- Lies between a robot arm's turntable and its shoulder bracket, and lifts the bracket so that the arm can lie flat.
- Datum: the turntable's top face and turning axis.
- Screw heads round the turntable stand 2.2 mm above the datum.
- The shoulder axis is 14 mm above the bracket's underside. The arm's edge reaches 12.5 mm below that axis and should clear the heads by at least 0.5 mm.
- Four M3 screws pass through at (±17.5, 0) and (±7, 10.5).
- Room: the bracket's flat floor ends at y = 20, where a bend begins. Other heads, 7 mm across, lie on a radius of 35.4 mm.
- The joint carries 2.1 N m of tilt.
- 1,000 a year.

Without a spacer the arm's edge would be 14 - 12.5 = 1.5 mm above the turntable, and would hit heads that are 2.2 mm high. Clearing them by 0.5 mm takes at least 1.2 mm. A 1.5 mm sheet gives 0.8 mm of air.

The part is only squeezed, so its outline follows the screws: 43 x 26 mm with 3 mm corners. That puts metal round all four 3.2 mm holes, keeps the edge nearly 2 mm short of the bracket's bend, and stays well inside the outer screw heads. The wide footing also steadies the bracket against tilt.

Aluminium keeps the screws tight, where a plastic shim would creep under them. It is laser-cut from 5052, deburred and anodised black.

The model, in FreeCAD:

```python
"""Holder spacer."""

import FreeCAD as App
import Part
from FreeCAD import Vector

M3_CLEAR = 3.2
SHAFT_OFFSET = 10.5  # of a servo's shaft from the middle of the servo; the bracket's holes repeat it
BOLT_R = 7
HOLDER_SPACER, HOLDER_SPACER_T = (43, 26), 1.5
SHEET = 2
U_SPAN = 56
PIVOT_BEARING = (3, 8, 4, 9.5, 0.9)  # F693ZZ: bore, outside, width, flange diameter and width
STANDOFF_L = 3
PIVOT_GAP = STANDOFF_L - SHEET
U_INNER = U_SPAN / 2 - SHEET
HOLDER_R = 3
FRONT_ROW = U_INNER - PIVOT_BEARING[4] - PIVOT_GAP  # lies in the arm's middle plane
BACK_ROW = FRONT_ROW - SHAFT_OFFSET
HOLDER_BOLTS = [(i * (SHAFT_OFFSET + BOLT_R), 0) for i in (-1, 1)] + [(i * BOLT_R, FRONT_ROW - BACK_ROW) for i in (-1, 1)]

width, depth = HOLDER_SPACER
p = Part.makeBox(width, depth, HOLDER_SPACER_T, Vector(-width / 2, SHAFT_OFFSET / 2 - depth / 2, 0))
p = p.makeFillet(HOLDER_R, [e for e in p.Edges if abs(e.BoundBox.ZLength - HOLDER_SPACER_T) < 0.01])
p = p.cut([Part.makeCylinder(M3_CLEAR / 2, HOLDER_SPACER_T + 2, Vector(x, y, -1)) for x, y in HOLDER_BOLTS])

result = p
Part.show(result)
```
